Two bearings of a layshaft share one straight housing bore and must be kept apart.

- The bore is 42 mm across. A ball bearing sits against its inner shoulder and a needle bearing near its mouth, with a circlip outside. The facing sides of their outer rings are to be 29 mm apart.
- Only the standing outer rings may be touched. Between them the layshaft turns at 209 rpm and is up to 28 mm across.
- The part goes in by hand after the layshaft, over pinion teeth 26.7 mm across, and must come out again for service.
- The gears have straight teeth, so there is no steady thrust along the shaft.
- It lies in clean gear oil.
- One per motor, 600 motors a year.

Only the length matters closely here, and the load is small. A plain tube, turned from free-cutting steel 11SMnPb30, does the job, and the oil protects it from rust.

It is 29 mm long with flat, parallel ends, which sets the distance between the two outer rings. The outside is 41.9 mm, 0.1 mm under the housing's bore, so it slides in and out by hand. Chamfers of 0.5 mm on the outer edges help it enter.

The bore is 36 mm. That leaves 4 mm all round the turning layshaft and lets the tube pass over the pinion's teeth. The wall is then 2.95 mm thick and bears only on the outer rings. Both ends are the same, so it can't be fitted the wrong way round.

CAD program (build123d, mm):

```python
"""Spacer."""

from build123d import *

PINION_BEARING = (20, 42, 12)
CLIP_HOLE = 36
PINION_Z = 63
NEEDLE_Z = 104


def contour(*corners):
    """Half section (radius, z) from corners (diameter, z), listed up the outside and down the bore; a third size chamfers the corner."""
    points, out = [Vector(c[0] / 2, c[1]) for c in corners], []
    for k, (corner, p) in enumerate(zip(corners, points)):
        near = (points[k - 1], points[(k + 1) % len(points)])
        out += [p + (q - p).normalized() * corner[2] for q in near] if len(corner) > 2 else [p]
    return [(p.X, p.Y) for p in out]


def section(points):
    return Plane.XZ * Face(Wire.make_polygon(points))


SPACER_Z = PINION_Z + PINION_BEARING[2]
SPACER_D, SPACER_L = PINION_BEARING[1] - 0.1, NEEDLE_Z - SPACER_Z  # a tube between the two outer rings
SPACER = contour((CLIP_HOLE, 0), (SPACER_D, 0, 0.5), (SPACER_D, SPACER_L, 0.5), (CLIP_HOLE, SPACER_L))
points = SPACER

with BuildPart() as piece:
    revolve(section(points), Axis.Z)

result = piece.part
```
